Close the outer end of a small motor housing on a camera gimbal. The housing is 46 mm across and has an internal thread M42 x 0.75, 5.2 mm deep from its end face, which is the datum.

The motor's windings are 37 mm across and come to within 1.4 mm of that face. The turning end of its shaft, 8 mm across, comes to within 1 mm. The stator's iron, 40 mm across, ends 5 mm below the face. In the second housing of each gimbal a circuit board and cables fill the same space. Nothing may touch them.

The part keeps out fingers, dust and most of the drizzle; it need not seal. It carries no load. It comes off for service without disturbing the wiring, and must not shake loose. It may stand no more than 3 mm beyond the face, since it is the lowest point of the gimbal at full roll. We need 50 a year.

Nothing loads this part, so only the spanner's holes set its thickness: a 2.5 mm disc, within the 3 mm allowed, 46 mm across to match the housing, in 6061-T6.

A threaded rim, M42 x 0.75, reaches 4 mm into the housing and stops short of the thread's end. That leaves the disc to seat on the face. The rim is bored to 39 mm, which gives the 37 mm windings 1 mm all round, and the disc's flat inner face stays 1.4 mm above them and 1 mm above the shaft. The rim ends 1 mm above the stator's iron. A relief behind the thread lets it screw fully home.

One fine thread replaces a ring of screws, for which the housing has no room outside its bore. Two 2.5 mm holes, 24 mm apart, take a pin spanner to tighten it. Tightening alone may not hold it against the rotors' shaking, so a drop of low-strength thread locker goes on the thread at each fitting; the spanner still undoes it. The holes are flat-bottomed and 1.5 mm deep, which leaves 1 mm of metal under them. A 1.5 mm disc would be easy to turn too, but holes of that depth would go right through it. That would let dust fall into the motor's air gap, which lies right under them, and let a spanner's long pins reach the cables in the second housing. Black anodising follows.

CAD program (CadQuery, mm):

```python
"""Tilt cap."""

import cadquery as cq

TILT_CAN_D = 46
CAP_THREAD = 42
CAP_L = 4
CAP_T = 2.5


def turned(outline):
    """A piece turned about z from its half section, given as (diameter, z)."""
    return (
        cq.Workplane("XZ")
        .polyline([(d / 2, z) for d, z in outline])
        .close()
        .revolve(360, (0, 0), (0, 1))
    )


CAP_CORE = CAP_THREAD - 0.8  # minor diameter of M42 x 0.75
CAP_OUTLINE = [
    (0, CAP_T),
    (TILT_CAN_D - 2, CAP_T),
    (TILT_CAN_D, CAP_T - 1),
    (TILT_CAN_D, 0),
    (CAP_CORE - 0.2, 0),
    (CAP_CORE - 0.2, -1.3),
    (CAP_THREAD, -1.3),
    (CAP_THREAD, 0.4 - CAP_L),
    (CAP_CORE, -CAP_L),
    (CAP_THREAD - 3, -CAP_L),
    (CAP_THREAD - 3, 0),
    (0, 0),
]
CAP_HOLES = [(s * 12, 0) for s in (-1, 1)]  # for a pin spanner; flat-bottomed, with 1 mm of metal left under them

result = (
    turned(CAP_OUTLINE)
    .faces(">Z")
    .workplane(origin=(0, 0, CAP_T))
    .pushPoints(CAP_HOLES)
    .hole(2.5, CAP_T - 1)
)
```
